This brick forms the body and head of a small vibrating toy, and every other piece hangs on it. It fills the system's 7.8 mm square by 9.6 mm high envelope, and takes a neighbour's stud, 4.8 mm across and 1.7 mm high, in the middle of its underside. Neighbours with sockets for the same stud go on its top and on all four sides, where the centres lie 5.6 mm above the underside; a 3.18 mm bar must also enter each of these five places by 0.6 mm. A leg loads a side place with about 2 mN m while the toy shakes, yet a child must be able to pull everything apart. We need 250,000 a year, with fits held to 0.01 mm.

Six connections on one small block, at fits of 0.01 mm, call for injection-moulded ABS, which is springy enough to grip a stud again and again.

The underside has a 4.75 mm square hollow, 0.05 mm tighter than the stud, which it touches on four lines. This seat runs straight to a depth of 1.8 mm, just beyond the end of the 1.7 mm stud. Above it the hollow has 1° of draft, up to a 1.2 mm roof. A chamfer at the mouth leads the stud in.

All five studs are hollow. The bore is 3.2 mm for the first 0.6 mm, for the bar, and then narrows to 3.0 mm. At 3.2 mm all through, the stud's wall would be 0.8 mm; now it is 0.9 mm over most of its height and fills more easily. All five bores run on into the hollow. Each stud's outer edge is rounded by 0.2 mm to find its socket.

CAD program (CadQuery, mm):

```python
"""Brick."""

import cadquery as cq

WIDTH = 7.8
BRICK_H = 9.6
STUD_D = 4.8
STUD_H = 1.7
STUD_MOUTH = 3.2
STUD_MOUTH_DEPTH = 0.6  # the system's 3.18 bar goes in this far
STUD_BORE = 3  # 3.2 all through would leave less than the 0.9 wall that fills
STUD_EDGE = 0.2  # rounding that leads a stud into its socket
SIDE_STUD_Z = 5.6
CLUTCH = 0.05  # a socket is this much tighter than its stud, which asks for moulds that hold 0.01
SOCKET = STUD_D - CLUTCH
SOCKET_DEPTH = 1.8
ROOF = 1.2  # top wall
LEAD_IN = 0.3  # chamfer of sockets and seats
EDGE = 0.1
DRAFT = 1


def stud(diameter=STUD_D):
    return cq.Workplane("XY").circle(diameter / 2).extrude(STUD_H).faces(">Z").edges().fillet(STUD_EDGE)


def stud_bore():
    """The stepped hole of a stud, from its top into the hollow of the brick."""
    top = cq.Workplane("XY", origin=(0, 0, STUD_H))
    mouth = top.circle(STUD_MOUTH / 2).extrude(-STUD_MOUTH_DEPTH)
    return top.circle(STUD_BORE / 2).extrude(-(STUD_H + WIDTH / 4)).union(mouth)


def brick_room():
    """The square hollow of a brick: a lead-in, a straight seat for a stud, then draft."""
    lead_in = (
        cq.Workplane("XY")
        .rect(SOCKET + LEAD_IN, SOCKET + LEAD_IN)
        .workplane(offset=LEAD_IN)
        .rect(SOCKET, SOCKET)
        .loft()
    )
    return (
        cq.Workplane("XY")
        .box(SOCKET, SOCKET, SOCKET_DEPTH, centered=(True, True, False))
        .faces(">Z")
        .workplane()
        .rect(SOCKET, SOCKET)
        .extrude(BRICK_H - ROOF - SOCKET_DEPTH, taper=DRAFT)
        .union(lead_in)
    )


def side_studs():
    side = cq.Location((WIDTH / 2, 0, SIDE_STUD_Z), (0, 1, 0), 90)
    return [cq.Location((0, 0, 0), (0, 0, 1), turn) * side for turn in range(0, 360, 90)]


brick = (
    cq.Workplane("XY")
    .box(WIDTH, WIDTH, BRICK_H, centered=(True, True, False))
    .edges("|Z or >Z")
    .fillet(EDGE)
)
for place in [cq.Location((0, 0, BRICK_H)), *side_studs()]:
    brick = brick.union(cq.Workplane(obj=stud().val().moved(place)))
    brick = brick.cut(cq.Workplane(obj=stud_bore().val().moved(place)))

result = brick.cut(brick_room())
```
